- Joins two folding blades to a drone's motor.
- Datum: motor's seat face on the rotor axis, z away from the motor.
- Motor: 4 mm pilot, 4 mm high; two M3 threads 12 mm apart, 6 mm deep.
- Blades: each swings on a 6 mm steel bush, 15 mm from the axis, square to the line of the motor's screws. The blade's eye is 16 mm across and 5.6 mm thick, with a 0.6 mm spring washer above it.
- A cap lies over the washers, takes the bushes' upper ends, and is held by an M3 screw through each bush.
- Each blade pulls 1.1 kN outward, shared equally by hub and cap. Motor torque is up to 0.95 N m.
- Blades must fold more than 90° either way.
- Outdoor use; 400 a year.

The pull of the blades sets the design: 550 N on each of the hub's bush seats at full speed. 6061-T6 carries it at low weight. Milling keeps the pilot and both seats true to each other in one set-up, which balance depends on.

The body is 5.5 mm thick and 43 mm long, 13 mm wide at the bushes and 20 mm at the middle, with 6 mm fillets between. Each seat is 1.2 mm deep, of which 0.3 mm is lead-in. The bearing stress is 550 / (6 x 0.9) = 102 MPa, well under the alloy's yield. The M3 thread below only clamps.

Between the blades stands a boss, 19 x 9 mm, up to z 8.8. It carries the motor screws' heads below the cap. Lying across the blades' line, it leaves 2.5 mm to each eye and lets the blades fold until they meet it.

The model, in build123d:

```python
"""Propeller hub."""

from build123d import *

PROP_SCREWS = 12
PROP_PILOT = 4
HUB_THICK = 5.5
HUB_BOSS = 8.8
HUB_WIDTH = 13
BLADE_PIN = 15
BUSH_D = 6
BUSH_SEAT = 1.2
CUT = Mode.SUBTRACT


def rod(d, start, end):
    way = Vector(end) - Vector(start)
    return Solid.make_cylinder(d / 2, way.length, Plane(start, z_dir=way))


def taper(d0, d1, start, end):
    way = Vector(end) - Vector(start)
    return Solid.make_cone(d0 / 2, d1 / 2, way.length, Plane(start, z_dir=way))


BLADE_PINS, HUB_HOLES = [(0, -BLADE_PIN), (0, BLADE_PIN)], [(-PROP_SCREWS / 2, 0), (PROP_SCREWS / 2, 0)]
SEAT_LEAD_IN = 0.3


def hub_sketch():
    with BuildSketch() as hub:
        SlotCenterToCenter(2 * BLADE_PIN, HUB_WIDTH, rotation=90)
        Circle(10)
        fillet(hub.vertices().filter_by(lambda v: abs(v.Y) < 10), 6)
    return hub.sketch


def bush_seats(top):
    seat = rod(BUSH_D, (0, 0, 0), (0, 0, -BUSH_SEAT)) + taper(BUSH_D + 2 * SEAT_LEAD_IN, BUSH_D, (0, 0, 0), (0, 0, -SEAT_LEAD_IN))
    return [Pos(x, y, top) * seat for x, y in BLADE_PINS]


with BuildPart() as hub:
    extrude(hub_sketch(), HUB_THICK, dir=(0, 0, 1))
    with BuildSketch(Plane.XY.offset(HUB_THICK)):
        SlotOverall(19, 9)
    extrude(amount=HUB_BOSS - HUB_THICK)
    for d, places in ((PROP_PILOT + 0.1, [(0, 0)]), (3.2, HUB_HOLES), (3, BLADE_PINS)):
        with Locations([(x, y, HUB_BOSS) for x, y in places]):
            Hole(d / 2)
    add(bush_seats(HUB_THICK), mode=CUT)

result = hub.part
```
